Please design the front shell of a delivery robot's head, 1,000 a year. It frames the screen and is what guests see and touch.

Datum: the steel frame's front face, midway between its screw holes at x = ±85; y points rearward, z up.
- Screen: glass 229 × 149 mm, centred at y = 27, z = 102, leaning back 24°; visible 217 × 136 mm. A seal needs 2 mm.
- Rear shell: seam up to 294 mm wide; screws from behind at (±112, 16, 13) and (±128, 46, 127).
- Crown: rests above z = 179.
- Column: meets the head below in a 900 mm arc. Its lowest line passes through y = -19, z = -21 and rises 7° toward the rear.
- Light bar: 79 × 10 × 3 mm, back at y = -17.5, z = 27.
- Camera: board at y = -23, z = 3, screws at x = ±12; its 77 × 30 × 2 mm window has its back at y = -32.

The rear shell may pass on a 250 N downward blow.

A curved, visible shell at this volume suits injection moulding. PC-ABS is tougher than plain ABS, which helps with knocks and the blow passed on by the rear shell. The wall is 2.5 mm, and everything is drawn forward in one direction.

The screen leans back, so its opening, 220 × 138 mm, widens toward the face. The sloping sides release from the mould and leave fingers room at the glass's edge.

The camera needs more depth than the chin has. A housing 79 × 32 mm therefore stands about 11 mm out and carries the window on its front. The light bar sits in a shallow recess with an opening behind it for its lamp.

Six bosses, 7 mm across at their ends, take the screws from frame and rear shell, and two smaller ones hold the camera. All follow the draw. The lower edge follows the column's arc with a 0.6 mm gap.

The part in build123d (millimetres):

```python
"""Head bezel. The origin is on the floor under the robot; the brief's datum lies at (0, -236, 1085), with its axes the same way."""

import math
from bisect import bisect
from build123d import *

SIDES = (-1, 1)
UP = (0, 0, 1)
FORE = (0, -1, 0)
AFT = (0, 1, 0)


def pairs(*spots):
    """Each spot on the left and on the right."""
    return [(side * x, *rest) for x, *rest in spots for side in SIDES]


WALL, HEAD_WALL, SEAM_GAP = 3, 2.5, 0.6
ROOT_R = WALL / 2
SEAM_DRAFT = 1.2  # degrees
CROWN_Z = 1264
HEAD = [(1055, 123, -202, -256, 3), (1075, 129, -200, -257, 3.2), (1095, 135, -196, -257, 3.8), (1120, 141, -190, -253, 4.4),
        (1160, 146, -180, -241, 4.6), (1200, 147, -171, -228, 4.6), (1240, 141, -163, -212, 4.4), (CROWN_Z, 130, -159, -199, 4)]
NECK_Y, NECK_Z, NECK_TILT, NECK_R = -255, 1064, 7, 900  # the seam under the head dips in the middle
SCREEN_W, SCREEN_H, SCREEN_Y, SCREEN_Z, SCREEN_TILT = 217, 136, -209, 1187, 24
SCREEN = Plane.XZ.rotated((-SCREEN_TILT, 0, 0))
SCREEN.origin = (0, SCREEN_Y, SCREEN_Z)
GASKET_GAP = 2
OPENING_W = SCREEN_W + 3
OPENING_H = SCREEN_H + 2
OPENING_R = 7
GLOW_Z = 1112
GLOW_W = 79
GLOW_H = 10
GLOW_Y = -253.5
WINDOW_Z = 1088
WINDOW_Y = -268
HOUSING_W, HOUSING_H, HOUSING_R = 79, 32, 3  # the camera stands out from the chin
CAMERA_SCREWS, CAMERA_Y = pairs((12, WINDOW_Z)), WINDOW_Y + 9
CHIN_SCREWS = pairs((85, 1085))
COVER_SCREWS = pairs((112, -220, 1098), (128, -190, 1212))  # x, y where the bosses meet, z
TUBE_Y = -216
TUBE_DEPTH = 40
TUBE_FRONT = TUBE_Y - TUBE_DEPTH / 2


def row_at(rows, z):
    """The row at height z, on a smooth curve through the given rows that never overshoots them."""
    rate = lambda i: [(b - a) / (rows[i + 1][0] - rows[i][0]) for a, b in zip(rows[i], rows[i + 1])]

    def slope(i):
        if i in (0, len(rows) - 1):
            return rate(min(i, len(rows) - 2))
        return [2 * p * q / (p + q) if p * q > 0 else 0 for p, q in zip(rate(i - 1), rate(i))]

    k = min(max(bisect([row[0] for row in rows], z) - 1, 0), len(rows) - 2)
    h = rows[k + 1][0] - rows[k][0]
    t = (z - rows[k][0]) / h
    if not 0 <= t <= 1:
        end = k + (t > 1)
        return [a + p * (z - rows[end][0]) for a, p in zip(rows[end], slope(end))]
    return [(1 + 2 * t) * (1 - t) ** 2 * a + t * (1 - t) ** 2 * h * p + t * t * (3 - 2 * t) * b + t * t * (t - 1) * h * q
            for a, b, p, q in zip(rows[k], rows[k + 1], slope(k), slope(k + 1))]


def rim_point(row, degrees, gap=0):
    """A point of a row's half outline, from the right seam (0) over the tip (90) to the left seam (180)."""
    z, half, seam, tip, n = row
    seam += math.copysign(gap, tip - seam)
    c, s = math.cos(math.radians(degrees)), math.sin(math.radians(degrees))
    r = (abs(c) ** n + abs(s) ** n) ** (-1 / n)
    return Vector((half - math.tan(math.radians(SEAM_DRAFT)) * abs(tip - seam) * r * s) * r * c, seam + (tip - seam) * r * s, z)


def skin_point(rows, z, degrees, inset=0):
    """The same on the skin at height z, or on the face that lies inset under it."""
    at = lambda dz, turn: rim_point(row_at(rows, z + dz), degrees + turn, SEAM_GAP / 2)
    if not inset:
        return at(0, 0)
    normal = (at(0, 0.1) - at(0, -0.1)).cross(at(6, 0) - at(-6, 0)).normalized() * math.copysign(1, rows[0][3] - rows[0][2])
    return at(0, 0) - Vector(normal.X, normal.Y, 0) * inset / (normal.X**2 + normal.Y**2)


def skin_y(rows, x, z):
    _, half, seam, tip, n = row_at(rows, z)
    return seam + (tip - seam) * (1 - abs(x / half) ** n) ** (1 / n)


def half_outline(point):
    """A spline through point(degrees), from seam to seam."""
    step = 7.5
    ways = [(point(a + 0.05) - point(a - 0.05)) * step / 0.1 for a in (0, 180)]
    return Edge.make_spline([point(k * step) for k in range(25)], ways, parameters=list(range(25)), scale=False)


def half_section(point, past=0):
    """A half outline, closed across its seams or past them."""
    edge = half_outline(point)
    a, b = edge @ 0, edge @ 1
    out = Vector(0, math.copysign(past, a.Y - (edge @ 0.5).Y), 0)
    back = [b, b + out, a + out, a] if past else [b, a]
    return Wire([edge, *(Edge.make_line(p, q) for p, q in zip(back, back[1:]))])


def half_body(rows, low, high, inset=0, past=0, step=22):
    """The solid behind one half of the skin; with inset, the room inside its shell."""
    count = max(round((high - low) / step), 4)
    levels = [low + (high - low) * (k / count / 2 + (1 - math.cos(math.pi * k / count)) / 4) for k in range(count + 1)]  # closer at the rims
    return Solid.make_loft([half_section(lambda a: skin_point(rows, z, a, inset), past) for z in levels])


def across(y):
    """The plane at y that looks forward, with x to the right and its y up."""
    return Plane.XZ.offset(-y)


def cone(at, way, d, length, draft=0.75):
    """A boss or a core pin: d across at its end, growing along way."""
    return Solid.make_cone(d / 2, d / 2 + length * math.tan(math.radians(draft)), length, Plane(at, z_dir=way))


def pilot(at, way, d, length):
    """The core pin for a thread-forming screw."""
    return cone(at, way, d, length, -0.5)


def flared(plane, w, h, r, depth, flare):
    """A rounded rectangle on plane that grows by flare all round over depth."""
    with BuildPart() as part:
        for z, more in ((0, 0), (depth, flare)):
            with BuildSketch(plane.offset(z)):
                RectangleRounded(w + 2 * more, h + 2 * more, r + more)
        loft(ruled=True)
    return part.part


def moved_to(plane, x, y):
    return Plane(plane.from_local_coords((x, y)), plane.x_dir, plane.z_dir)


def over_neck(gap=0):
    """All that lies above the seam between column and head."""
    seam = Plane((0, NECK_Y, NECK_Z), x_dir=UP, z_dir=AFT).rotated((NECK_TILT, 0, 0))
    return Solid.make_cylinder(NECK_R - gap, 500, moved_to(seam, NECK_R, 0).offset(-150))


GLOW, WINDOW = moved_to(across(GLOW_Y), 0, GLOW_Z), moved_to(across(WINDOW_Y), 0, WINDOW_Z)


def screen_recess(more=0):
    """Flares from the screen to the face; with more, the outside of its wall."""
    with BuildPart() as part:
        with BuildSketch(SCREEN.offset(GASKET_GAP)):
            RectangleRounded(OPENING_W + 2 * more, OPENING_H + 2 * more, OPENING_R + more)
        with BuildSketch(moved_to(across(SCREEN_Y - 30), 0, SCREEN_Z + 3).rotated((-SCREEN_TILT, 0, 0))):
            RectangleRounded(SCREEN_W + 44 + 2 * more, SCREEN_H + 30 + 2 * more, 36 + more)
        loft(ruled=True)
    return part.part


def glow_recess(more=0):
    return flared(GLOW.offset(-more), GLOW_W + 0.6 + 2 * more, GLOW_H + 0.6 + 2 * more, 2.3 + more, 8, 0.3)


def camera_housing(inset=0):
    """With inset, the room inside it."""
    with BuildPart() as housing:
        add(flared(WINDOW.offset(-inset), HOUSING_W - 2 * inset, HOUSING_H - 2 * inset, HOUSING_R - 0.6 * inset, -18, 0.4))
        if inset:
            fillet(housing.faces().sort_by(Axis.Y)[0].edges(), inset / 2)
    return housing.part


bosses = [((x, TUBE_FRONT, z), 7, 2.9) for x, z in CHIN_SCREWS] + [(at, 7, 2.9) for at in COVER_SCREWS]
with BuildPart() as room:
    add(half_body(HEAD, HEAD[0][0] - 2, CROWN_Z + 6, HEAD_WALL, 5, step=12))
    add(screen_recess(HEAD_WALL), mode=Mode.SUBTRACT)
    fillet(room.edges(Select.NEW), ROOT_R)
    add(camera_housing(HEAD_WALL))
    add(glow_recess(HEAD_WALL), mode=Mode.SUBTRACT)
    add([cone(at, FORE, d, 50) for at, d, _ in bosses] + [cone((x, CAMERA_Y, z), FORE, 4.6, 8) for x, z in CAMERA_SCREWS], mode=Mode.SUBTRACT)
with BuildPart() as bezel:
    add(half_body(HEAD, HEAD[0][0], CROWN_Z, step=12))
    add(over_neck(SEAM_GAP), mode=Mode.INTERSECT)
    add(camera_housing())
    fillet(bezel.edges(Select.NEW), ROOT_R)
    add(room.part, mode=Mode.SUBTRACT)
    add([screen_recess(), glow_recess()], mode=Mode.SUBTRACT)
    add([pilot((x, y, z), FORE, d, y - skin_y(HEAD, abs(x) + 1.5, z) - HEAD_WALL) for (x, y, z), _, d in bosses], mode=Mode.SUBTRACT)
    add([pilot((x, CAMERA_Y, z), FORE, 1.8, 7) for x, z in CAMERA_SCREWS], mode=Mode.SUBTRACT)
    add([cone(WINDOW.origin, AFT, 11, 5), flared(GLOW, GLOW_W - 9, GLOW_H - 4, 1, -4, 0.1)], mode=Mode.SUBTRACT)  # for the lens and the lamp

result = bezel.part
```
